Six check valves per pump make 48,000 of these a year. The seat lies in a brass pocket, 22 mm in diameter, on a floor with a 15 mm hole; heights count from that floor. The pocket's wall is straight for 5.1 mm, then widens. A flat steel disc, 15 mm in diameter, must close on the seat at 8.5 mm, sixteen times a second, and the water passage should be about 100 mm².

A plastic cage stands on the seat at 5.5 mm. Its socket is 17.2 mm wide, and four barbs reach in to 16.3 mm over the first 1.5 mm; it should snap on. Nothing may leak around the outside at 172 bar. For that we stock a 19 × 2 mm O-ring and a 19 × 22 × 1.3 mm back-up ring. Water is up to 60 °C.

A disc that lands sixteen times a second in water needs a hard, rustproof face. I turn the seat from 420 stainless, harden it to 48 HRC, grind the top flat and passivate it.

The 11.5 mm bore gives 104 mm², and the disc overlaps it by 1.75 mm all round. The lower part is 19 mm in diameter up to 3.8 mm. With the pocket it forms a groove 1.5 mm deep, which squeezes the O-ring by a quarter and has room for the back-up ring beneath. The flange above, 21.8 mm wide, closes the groove and carries the cage at 5.5 mm.

At 172 bar the seat presses on the floor with 17.2 MPa × 284 mm² = 4.9 kN. Its foot covers 89 mm² outside the 15 mm hole, so the brass sees 55 MPa.

The boss is 17 mm in diameter, with a 16 mm neck below it that the barbs snap into.

The part in FreeCAD (millimetres):

```python
"""Valve seat."""

import FreeCAD as App
import Part
from FreeCAD import Vector

GROOVE_H = 1.5
VALVE_D = 22
SEAT_BORE = 11.5
SEAT_STEP = 3.8
SEAT_RIM = 5.5
SEAT_H = 8.5
SEAT_BOSS = 17

VALVE_R, VALVE_ROOT = VALVE_D / 2 - 0.1, VALVE_D / 2 - GROOVE_H

r = SEAT_BOSS / 2

# An outline of (r, z) revolved about z.
outline = [
    (SEAT_BORE / 2, SEAT_H),
    (r - 0.5, SEAT_H),
    (r, SEAT_H - 0.8),
    (r, SEAT_RIM + 1.6),
    (r - 0.5, SEAT_RIM + 1.6),
    (r - 0.5, SEAT_RIM),
    (VALVE_R, SEAT_RIM),
    (VALVE_R, SEAT_STEP),
    (VALVE_ROOT, SEAT_STEP),
    (VALVE_ROOT, 0.3),
    (VALVE_ROOT - 0.3, 0),
    (SEAT_BORE / 2, 0),
]
wire = Part.makePolygon([Vector(x, 0, z) for x, z in outline + outline[:1]])
result = Part.Face(wire).revolve(Vector(0, 0, 0), Vector(0, 0, 1), 360)

Part.show(result)
```
